- Insulating foot under the top end of a 600 A neutral bar, on the earthed back of a wall panel. Another post carries the bar 251 mm lower down.
- Datum: on the back, midway between two M5 threads at x ±60 mm; y up the panel, z outward.
- Bar: 8 mm thick, underside at z 30, from x -42 to 34. It ends at y 5 and runs on downward.
- One M8 bolt at x 18, y -7 comes from below, through base and bar, into a terminal block. Its head and washer are 7.3 mm high and 18 mm wide.
- The M5 screws are driven from the front with the bar in place.
- Load: a share of the neutral's 500 cm³ x 2.7 g/cm³ = 1.35 kg, and the pull of its wires.
- Wanted: 25.4 mm of air between neutral metal and the back.
- 1,000 a year; joints rise up to 65 K.

BMC insulates, stands the heat of the joint and moulds to shape at 1,000 a year. The base is injection moulded with 1 degree of draft.

An 88 mm wide seat holds the bar's full 76 mm width at 40 mm. The ears beside it are only 9 mm high and carry the screws at ±60 mm, outside the bar, where a driver reaches them from the front.

Two pockets, 36 x 32 mm and 34 mm deep, are cored from below. They turn a solid block into walls of about 5 to 9 mm, and one of them takes the M8 head under a 6 mm roof. A 10 mm wall crosses the upper end and rises to 48 mm, level with the bar's top.

The spacing sets the seat's height. With its underside at z 30, as the brief has it, the bar itself would clear the back by 30 mm. The bolt's head would stand only 24 - 7.3 = 16.7 mm from it, 8.7 mm short of the 25.4 wanted. Even without a roof it would be 22.7 mm. The M5 screws are earthed too: on its washer the left head rises to z 9 + 1.2 + 3.7 = 13.9 mm and reaches x -55.2, which would be only √(13.2² + 16.1²) = 20.8 mm from the bar's edge.

So the seat is 40 mm high. The bolt's head stands 34 - 7.3 = 26.7 mm from the back, and the bar's edge √(13.2² + 26.1²) = 29.2 mm from the screw: both have the 25.4 mm. This puts the bar's underside at z 40, 10 mm further out than in the brief. The bar's designer is asked to move it there with all that it carries, and the designer of its lower post to make that 40 mm high instead of 30.

The model, in OpenSCAD:

```openscad
// Neutral base.

$fn = 96;

CLEARANCE = [[4, 4.5], [5, 5.5], [6, 6.6], [8, 9], [10, 10.5]];  // ISO 273 holes, by screw
FIXING_THREAD = 5;
DRAFT = 1;
BASE_AT = [-129, 819];
BASE_SIZE = [144, 46];
BASE_H = 40;  // keeps the M8 head and the bar 25.4 clear of earthed metal
BASE_EAR_H = 9;
BASE_SEAT_W = 88;
BASE_WALL = [10, 48];
BASE_SCREW_PITCH = 120;
BASE_ROOF = 6;
BASE_POCKET = [36, 32];
BASE_POCKET_R = 3;
BASE_POCKET_PITCH = 42;
BASE_POCKET_Y = -2;
NEUTRAL_BOLT_X = -111;
NEUTRAL_BOLT_Y = 812;
NEUTRAL_THREAD = 8;

eps = 0.01;
slope = tan(DRAFT);

bolt = [NEUTRAL_BOLT_X - BASE_AT[0], NEUTRAL_BOLT_Y - BASE_AT[1]];
wall = BASE_WALL[0];
high = BASE_WALL[1];
w = BASE_SIZE[0] / 2;
l = BASE_SIZE[1] / 2;

// Block from u[0] to u[1] and v[0] to v[1], narrowing upwards.
module block(u, v, h) {
    size = [u[1] - u[0], v[1] - v[0]];
    top = [for (s = size) s - 2 * h * slope];
    translate([(u[0] + u[1]) / 2, (v[0] + v[1]) / 2, 0])
        linear_extrude(height = h, scale = [top[0] / size[0], top[1] / size[1]])
            square(size, center = true);
}

// Cutter for a through hole of diameter d at its foot, widening upwards.
module hole(d, h) {
    translate([0, 0, -eps])
        cylinder(h = h + 2 * eps, r1 = d / 2 - eps * slope, r2 = d / 2 + (h + eps) * slope);
}

// Cutter for a pocket open at the bottom, narrowing upwards.
module pocket(size, r, h) {
    hull()
        for (x = [-1, 1], y = [-1, 1])
            translate([x * (size[0] / 2 - r), y * (size[1] / 2 - r), -eps])
                cylinder(h = h + eps, r1 = r + eps * slope, r2 = r - h * slope);
}

difference() {
    union() {
        block([-w, w], [-l, l], BASE_EAR_H);
        block([-BASE_SEAT_W / 2, BASE_SEAT_W / 2], [-l, l], BASE_H);
        block([-w, w], [l - wall, l], high);
    }

    // cored from below; the bolt's head lies in one pocket
    for (x = [-1, 1] * BASE_POCKET_PITCH / 2)
        translate([x, BASE_POCKET_Y, 0])
            pocket(BASE_POCKET, BASE_POCKET_R, BASE_H - BASE_ROOF);

    translate([bolt[0], bolt[1], BASE_H - BASE_ROOF])
        hole(lookup(NEUTRAL_THREAD, CLEARANCE), BASE_ROOF);

    // ears
    for (x = [-1, 1] * BASE_SCREW_PITCH / 2)
        translate([x, 0, 0])
            hole(lookup(FIXING_THREAD, CLEARANCE), BASE_EAR_H);
}
```
